Needed: the end closure of a servo motor, opposite the drive end. It carries the rear bearing and the shaft encoder's mounting. Datum: the motor body's end face and the shaft axis, outward positive.

- Body: 191 mm square, bore 176 H7, eight M6 threads at (±55, ±80) and (±80, ±55).
- Steel bearing sleeve, Ø80.09 x 24, with a knurl 8 mm long, its outer end level with the datum. It is pressed in, then bored to size. A spring ring, Ø61 to 71, pushes outward at 0 mm with 190 N.
- Shaft stub Ø24 passes through.
- Encoder bracket: four M3 at (±7, ±41), on a plane at 12 mm, within Ø91.
- Encoder cover: 96 mm bore, mouth at 12 mm, four M4 at radius 61 on the diagonals.
- Optional fan: four M5 at radius 88 on the diagonals, at 26 mm.
- 1.0 kN radial at the bearing, 100 °C, IP65.
- 2,000 pieces yearly.

The bearing must run true to the body's bore, so the spigot and the Ø80 sleeve seat are turned in one chucking, and the sleeve is bored after pressing, true to the spigot. At 100 °C the casting outgrows the steel sleeve by about 0.06 mm, which with the sizes' scatter can use up the 0.09 mm press, so the sleeve's knurl holds it. A gravity die casting in A356 gives hub, ribs and bosses in one piece.

- The hub is Ø91, which leaves about 5 mm round the sleeve. A 4.5 mm floor behind the sleeve takes the spring ring, and its Ø58 opening clears the shaft stub.
- Eight pockets lighten the 12 mm disc between 4 mm ribs. The lands for the cover's ears and the fan bosses sit on the diagonal ribs.
- The cover's seat and the lands under its four ears are milled level in one cut, so the cover does not rock. A 2 mm high lip of Ø95.9 centres it, with an O-ring groove just outside.
- M3, M4 and M5 threads are all blind, so no screw opens a path for water. The eight M6 holes lie outside the spigot's O-ring.

The model, in FreeCAD:

```python
"""Rear shield, built along Z with Y up.

The datum, the motor body's end face, lies at Z = 432 (HOUSING_END), and outward is +Z.
The torque spring is the encoder's bracket, which stands on two legs.
"""

import FreeCAD as App
import Part
from FreeCAD import Vector
import math

SHIELD_STOCK = 1
DRAFT, CORE_DRAFT = 1.5, 3
LEAD_IN = 0.5
SPIGOT_PLAY = 0.04
CLEARANCE = {3: 3.4, 4: 4.5, 5: 5.5, 6: 6.6}
PITCH = {3: 0.5, 4: 0.7, 5: 0.8, 6: 1, 12: 1.75}
BLIND = {3: (6.5, 8), 4: (8.5, 10), 5: (10, 13)}  # blind holes: depth of the thread and of the drill
CORD_DEPTH = 1.5
CORD_WIDTH = 3
FLANGE = 192
WEB = 4.5
RIB = 4
SHIELD_SCREW_AT = (55, 80)
HOUSING_END = 432
END_BORE = 176
SPIGOT_L, SPIGOT_BORE, SPIGOT_GROOVE_Z = 9, 165, 3
SLEEVE_D = 80
SLEEVE_L = 24
REAR_D, REAR_T, LUG_D = 189, 12, 15
REAR_FACE = HOUSING_END + REAR_T
FAN_BOSS_R, FAN_BOSS_D, FAN_BOSS_H = 88, 11, 14  # for the optional fan unit
REAR_HUB_D, REAR_OPENING = 91, 58
SEAT_D, SEAT_BORE, SEAT_LIP_H, COVER_SEAL_D = 111, 92, 2, 99
COVER_BORE = 96
SEAT_LIP_D = COVER_BORE - 0.1
COVER_SCREW_R, COVER_EAR_D = 61, 12
COVER_LAND_D = COVER_EAR_D + 1  # under each ear, milled level with the cover's seat
SEAT_REACH = COVER_SCREW_R + (COVER_LAND_D + 1) / 2
SPRING_BEND_R = 1.6
SPRING_Y = 33
SPRING_LEG_W = 22
SPRING_SCREW_AT = (7, 41)

ORIGIN, UP = Vector(0, 0, 0), Vector(0, 0, 1)


def polar(r, angle):
    return r * math.cos(math.radians(angle)), r * math.sin(math.radians(angle))


def ring_of(r, count, first=0):
    return [polar(r, first + 360 / count * k) for k in range(count)]


def four_ways(corners):
    """Corners (x, y, ...) from the top of a square piece to its diagonal, repeated all round."""
    quarter = [*corners, *[(y, x, *rest) for x, y, *rest in reversed(corners)]]
    out = []
    for _ in range(4):
        out += quarter
        quarter = [(y, -x, *rest) for x, y, *rest in quarter]
    return out


SHIELD_SCREWS = four_ways([SHIELD_SCREW_AT])
COVER_SCREWS = ring_of(COVER_SCREW_R, 4, 45)
FAN_BOSSES = ring_of(FAN_BOSS_R, 4, 45)
SPRING_SCREWS = [(a * SPRING_SCREW_AT[0], b * SPRING_SCREW_AT[1]) for a in (-1, 1) for b in (-1, 1)]


def outline(rounds, z, inset=0):
    """A smooth wire at height z, counterclockwise along circles (x, y, r) and their tangents.

    The radius is negative where the wire turns clockwise.
    """
    normals = []
    for (x1, y1, r1), (x2, y2, r2) in zip(rounds, rounds[1:] + rounds[:1]):
        square = (x2 - x1) ** 2 + (y2 - y1) ** 2 - (r1 - r2) ** 2
        run = math.sqrt(square) if square > 1e-6 else 0.0  # zero where the circles touch
        normals.append(math.atan2(y2 - y1, x2 - x1) - math.atan2(run, r1 - r2))
    arcs = []
    for k, (x, y, r) in enumerate(rounds):
        first = normals[k - 1]
        sweep = (normals[k] - first) % (2 * math.pi)
        if r < 0:
            sweep -= 2 * math.pi
        arcs.append([Vector(x + (r - inset) * math.cos(a), y + (r - inset) * math.sin(a), z)
                     for a in (first, first + sweep / 2, first + sweep)])
    edges = []
    for arc, following in zip(arcs, arcs[1:] + arcs[:1]):
        edges.append(Part.Arc(*arc).toShape())
        if (following[0] - arc[2]).Length > 0.001:
            edges.append(Part.LineSegment(arc[2], following[0]).toShape())
    return Part.Wire(edges)


def drafted(rounds, z, height, angle):
    """A pad or pocket from an outline at z, up or down by height, whose sides lean in by the angle."""
    inset = abs(height) * math.tan(math.radians(angle))
    return Part.makeLoft([outline(rounds, z), outline(rounds, z + height, inset)], True, True)


def half_section(corners):
    """Half the section of a round piece: corners (r, z)."""
    points = [Vector(r, 0, z) for r, z in corners]
    return Part.Face(Part.makePolygon(points + points[:1]))


def turned(corners):
    return half_section(corners).revolve(ORIGIN, UP, 360)


def bosses(places, d, z, height):
    """Round pads with draft, up or down from z by height."""
    tip = d / 2 - abs(height) * math.tan(math.radians(DRAFT))
    return [Part.makeCone(d / 2, tip, abs(height), Vector(x, y, z), Vector(0, 0, math.copysign(1, height)))
            for x, y in places]


def holes(places, d, z, depth):
    """Round holes down from z."""
    return [Part.makeCylinder(d / 2, depth, Vector(x, y, z - depth)) for x, y in places]


def middle(edge):
    return edge.valueAt((edge.FirstParameter + edge.LastParameter) / 2)


def flat_edges(part, z):
    """The edges round the faces that lie at height z."""
    return [e for e in part.Edges
            if abs(middle(e).z - z) < 0.01 and all(abs(v.Z - z) < 0.01 for v in e.Vertexes)]


def spigot(face, way):
    """A shield's spigot, from its foot to its tip: corners (r, z), with the O-ring's groove and a lead-in."""
    r, floor = (END_BORE - SPIGOT_PLAY) / 2, END_BORE / 2 - CORD_DEPTH
    steps = [(r, 0), (r, SPIGOT_GROOVE_Z), (floor, SPIGOT_GROOVE_Z), (floor, SPIGOT_GROOVE_Z + CORD_WIDTH),
             (r, SPIGOT_GROOVE_Z + CORD_WIDTH), (r, SPIGOT_L - 1), (r - LEAD_IN, SPIGOT_L)]
    return [(a, face + way * b) for a, b in steps]


REAR_PARTING = HOUSING_END - SHIELD_STOCK
SLEEVE_Z = HOUSING_END - SLEEVE_L
REAR_FLOOR = HOUSING_END + WEB
SPRING_LEG_Y = SPRING_Y + SPRING_BEND_R  # the inner faces of the torque spring's legs


def leg(hypotenuse, other):
    return math.sqrt(hypotenuse ** 2 - other ** 2)


def angle_between(r1, r2, distance):
    """The angle at the axis between points at radii r1 and r2 that lie this distance apart."""
    return math.degrees(math.acos((r1 ** 2 + r2 ** 2 - distance ** 2) / (2 * r1 * r2)))


def rear_plate():
    """The round plate with its screw lugs, whose inner corners are rounded by 2."""
    r, rim, lug = 2, REAR_D / 2, LUG_D / 2
    rounds = []
    for x, y in reversed(SHIELD_SCREWS):
        at = math.degrees(math.atan2(y, x))
        aside = angle_between(rim + r, math.hypot(x, y), lug + r)
        rounds += [(0, 0, rim), (*polar(rim + r, at - aside), -r), (x, y, lug), (*polar(rim + r, at + aside), -r)]
    return drafted(rounds, REAR_PARTING, REAR_FACE - REAR_PARTING, DRAFT)


def rear_pockets():
    """Eight pockets between the cover's seat and the rim."""
    r = 2
    rim, seat = REAR_D / 2 - 5, SEAT_D / 2 + 0.5
    ear, boss = COVER_EAR_D / 2 + 0.7, FAN_BOSS_D / 2 + 0.7
    side = RIB / 2 + r

    def beside_rib(a):
        """The centre of a corner beside the rib at 45 degrees, at a along it."""
        return (a + side) / math.sqrt(2), (a - side) / math.sqrt(2)

    rounds = [
        (leg(rim - r, side), side, r),
        (0, 0, rim),
        (*polar(rim - r, 45 - angle_between(rim - r, FAN_BOSS_R, boss + r)), r),
        (*polar(FAN_BOSS_R, 45), -boss),
        (*beside_rib(FAN_BOSS_R - leg(boss + r, side)), r),
        (*beside_rib(COVER_SCREW_R + leg(ear + r, side)), r),
        (*polar(COVER_SCREW_R, 45), -ear),
        (*polar(seat + r, 45 - angle_between(seat + r, COVER_SCREW_R, ear + r)), r),
        (0, 0, -seat),
        (leg(seat + r, side), side, r),
    ]
    pocket = drafted(rounds, REAR_FACE, REAR_FLOOR - REAR_FACE, CORE_DRAFT)
    pair = [pocket, pocket.mirror(ORIGIN, Vector(0, 1, 0))]
    return [p.rotated(ORIGIN, UP, 90 * k) for p in pair for k in range(4)]


def spring_recess(top):
    """The recess inside the cover's seat, round the two pads of the torque spring."""
    r, bore = 2, SEAT_BORE / 2
    x, y = SPRING_LEG_W / 2 + 1, SPRING_LEG_Y + 2
    corner_y = leg(bore - r, x + r)
    pad = [(x + r, corner_y, r), (x - r, y + r, -r), (r - x, y + r, -r), (-x - r, corner_y, r)]
    rounds = [(0, 0, bore), *pad, (0, 0, bore), *[(-a, -b, c) for a, b, c in pad]]
    return drafted(rounds, top, REAR_FLOOR - top, CORE_DRAFT)


def inner_ribs():
    """Eight ribs between the hub and the spigot."""
    height, centre, length = 7, (REAR_HUB_D + SPIGOT_BORE) / 4, (SPIGOT_BORE - REAR_HUB_D) / 2 + 4
    wires = []
    for z, inset in ((REAR_PARTING, 0), (REAR_PARTING - height, height * math.tan(math.radians(2)))):
        a, b = length / 2 - inset, RIB / 2 - inset
        wires.append(Part.makePolygon([Vector(centre - a, -b, z), Vector(centre + a, -b, z), Vector(centre + a, b, z),
                                       Vector(centre - a, b, z), Vector(centre - a, -b, z)]))
    rib = Part.makeLoft(wires, True, True)
    return [rib.rotated(ORIGIN, UP, 22.5 + 45 * k) for k in range(8)]


def cast_rear_shield():
    sleeve, tip, top = SLEEVE_D / 2 - SHIELD_STOCK, HOUSING_END - SPIGOT_L, REAR_FACE + SEAT_LIP_H
    shield = rear_plate().cut(rear_pockets())
    pads = bosses(FAN_BOSSES, FAN_BOSS_D, REAR_FACE, FAN_BOSS_H)
    # The cover's seat with the lands of its ears, and the recess and pads of the torque spring
    pads += bosses([(0, 0)], SEAT_D, REAR_FACE, SHIELD_STOCK)
    pads += bosses(COVER_SCREWS, COVER_LAND_D, REAR_FACE, SHIELD_STOCK)
    pads += bosses([(0, 0)], COVER_BORE + 2 * SHIELD_STOCK, REAR_FACE, SEAT_LIP_H)
    shield = shield.fuse(pads).removeSplitter()
    shield = shield.cut(spring_recess(top)).removeSplitter()
    shield = shield.makeFillet(0.9, flat_edges(shield, REAR_FLOOR))
    # Inside: spigot, hub and ribs
    ring = turned([(SPIGOT_BORE / 2 - 0.5, REAR_PARTING), (END_BORE / 2 + SHIELD_STOCK + 0.2, REAR_PARTING),
                   (END_BORE / 2 + SHIELD_STOCK - 0.1, tip), (SPIGOT_BORE / 2, tip)])
    hub = bosses([(0, 0)], REAR_HUB_D, REAR_PARTING, SLEEVE_Z - SHIELD_STOCK - REAR_PARTING)
    shield = shield.fuse([ring, *hub, *inner_ribs()]).removeSplitter()
    inner = [e for e in flat_edges(shield, REAR_PARTING) if math.hypot(middle(e).x, middle(e).y) < REAR_D / 2 - 2]
    shield = shield.makeFillet(1.5, inner)
    return shield.cut(turned([(0, SLEEVE_Z - SHIELD_STOCK), (sleeve + 0.2, SLEEVE_Z - SHIELD_STOCK),
                              (sleeve - 0.6, REAR_PARTING), (REAR_OPENING / 2 - 0.3, REAR_PARTING),
                              (REAR_OPENING / 2, REAR_FLOOR), (0, REAR_FLOOR)]))


sleeve, lip, top = SLEEVE_D / 2, SEAT_LIP_D / 2, REAR_FACE + SEAT_LIP_H
groove = COVER_SEAL_D / 2
shield = cast_rear_shield()
shield = shield.cut(turned([
    (FLANGE, HOUSING_END), *spigot(HOUSING_END, -1), (END_BORE / 2 - LEAD_IN - SPIGOT_PLAY / 2, SLEEVE_Z),
    (sleeve + LEAD_IN, SLEEVE_Z), (sleeve, SLEEVE_Z + LEAD_IN), (sleeve, HOUSING_END), (0, HOUSING_END),
    (0, SLEEVE_Z - 5), (FLANGE, SLEEVE_Z - 5)]))
# Milled: the cover's seat with its lands and its groove, and the pads of the torque spring
shield = shield.cut(turned([
    (lip, top), (lip, REAR_FACE), (groove, REAR_FACE), (groove, REAR_FACE - CORD_DEPTH),
    (groove + CORD_WIDTH, REAR_FACE - CORD_DEPTH), (groove + CORD_WIDTH, REAR_FACE),
    (SEAT_REACH, REAR_FACE), (SEAT_REACH, top)]))
shield = shield.cut(holes([(0, 0)], SEAT_BORE, top, SEAT_LIP_H))
shield = shield.cut(holes(SHIELD_SCREWS, CLEARANCE[6], REAR_FACE, REAR_T))
for places, d, face in ((SPRING_SCREWS, 3, REAR_FACE), (COVER_SCREWS, 4, REAR_FACE), (FAN_BOSSES, 5, REAR_FACE + FAN_BOSS_H)):
    thread, drill = BLIND[d]
    shield = shield.cut(holes(places, d, face, thread))
    shield = shield.cut(holes(places, d - PITCH[d], face, drill))

result = shield.removeSplitter()
Part.show(result)
```
